This piece hangs a vacuum gripper under a robot's tool flange and leads air and signals down to it.

Take the flange face as z = 0, down negative. The flange is Ø63 with a Ø31.5 pilot recess, four M6 threads on Ø50 at 45°, and a Ø6 dowel on that circle at 0°, standing 4 mm proud. The gripper's 4 mm lid lies at z = -185, with a Ø24 centre hole and four Ø6.6 holes on Ø62 at 0, 90, 180 and 270°; its screws come from below. A coupling plug, Ø23.9 and 14 long, is bonded into the top on the axis, with a Ø28 collar above. A 6 mm hose and a 4 mm lead run down from it.

A 20 kg carton, tilted and swung, puts up to 65 Nm on the top end. Build 300 a year.

Every interface is concentric, so I turn the stem in one piece from 6061 and drill it from both ends. A 24 mm bore takes the plug and leaves room for hose and lead.

The neck is Ø35, a wall of 5.5 mm. Its section modulus is 3,280 mm³, so 65 Nm gives 20 MPa. A thicker neck would get in the way of the M6 heads under the top flange: on Ø50 they come within 2.5 mm of it.

The top flange is Ø65 × 9 with a 4 mm pilot and a blind hole 4.3 deep for the dowel, which is shut in once the stem is on. The foot is Ø80 × 9, tapped M6 right through for the lid's screws. Black anodising protects it from wear by cartons and hands.

The part in CadQuery (millimetres):

```python
"""Stem."""

import cadquery as cq

SLIP = 0.06
LEAD_IN = 0.5
CLEAR = {3: 3.4, 4: 4.5, 5: 5.5, 6: 6.6, 8: 9, 10: 11, 12: 13.5}
FLANGE_D = 63
FLANGE_PCD = 50
FLANGE_PILOT = 31.5
FLANGE_PIN = 6
STEM_D, STEM_BORE, STEM_L, STEM_TOP, STEM_FOOT_D, STEM_FOOT, STEM_PCD = 35, 24, 185, 9, 80, 9, 62
STEM_PILOT = 4

# Foot, column, flange and pilot, with a lead-in chamfer on the outer corners
piece = (
    cq.Workplane("XY", origin=(0, 0, -STEM_L))
    .circle(STEM_FOOT_D / 2)
    .extrude(STEM_FOOT)
    .edges("%CIRCLE")
    .chamfer(LEAD_IN)
    .faces(">Z")
    .workplane()
    .circle(STEM_D / 2)
    .extrude(STEM_L - STEM_FOOT - STEM_TOP)
    .faces(">Z")
    .workplane()
    .circle((FLANGE_D + 2) / 2)
    .extrude(STEM_TOP)
    .faces(">Z")
    .edges()
    .chamfer(LEAD_IN)
    .faces(">Z")
    .workplane()
    .circle((FLANGE_PILOT - SLIP) / 2)
    .extrude(STEM_PILOT)
    .faces(">Z")
    .edges()
    .chamfer(LEAD_IN)
)

# Bore, chamfered at both ends
piece = (
    piece.faces(">Z")
    .workplane()
    .hole(STEM_BORE)
    .edges(cq.selectors.RadiusNthSelector(0))
    .chamfer(LEAD_IN)
)

STEM_BOLTS = (
    cq.Workplane("XY")
    .polarArray(FLANGE_PCD / 2, 45, 360, 4)
    .circle(CLEAR[6] / 2)
    .extrude(-(STEM_TOP + 0.3))
)

# A blind hole ends in the drill's point
pin_d, pin_depth = FLANGE_PIN + 0.05, 4.3  # shuts the dowel in
core, floor = 5.8, pin_depth + 1
STEM_DOWEL = (
    cq.Workplane("XZ", origin=(FLANGE_PCD / 2, 0, 0))
    .polyline([
        (0, 0.5),
        (pin_d / 2, 0.5),
        (pin_d / 2, -pin_depth),
        (core / 2, -pin_depth),
        (core / 2, -floor),
        (0, -floor - 0.3 * core),
    ])
    .close()
    .revolve(360, (0, 0), (0, 1))
)

# M6 threads through the foot
STEM_HOLES = (
    cq.Workplane("XY", origin=(0, 0, -STEM_L))
    .polarArray(STEM_PCD / 2, 0, 360, 4)
    .circle(6 / 2)
    .extrude(STEM_FOOT + 0.3)
)

result = piece.cut(STEM_BOLTS).cut(STEM_DOWEL).cut(STEM_HOLES)
```
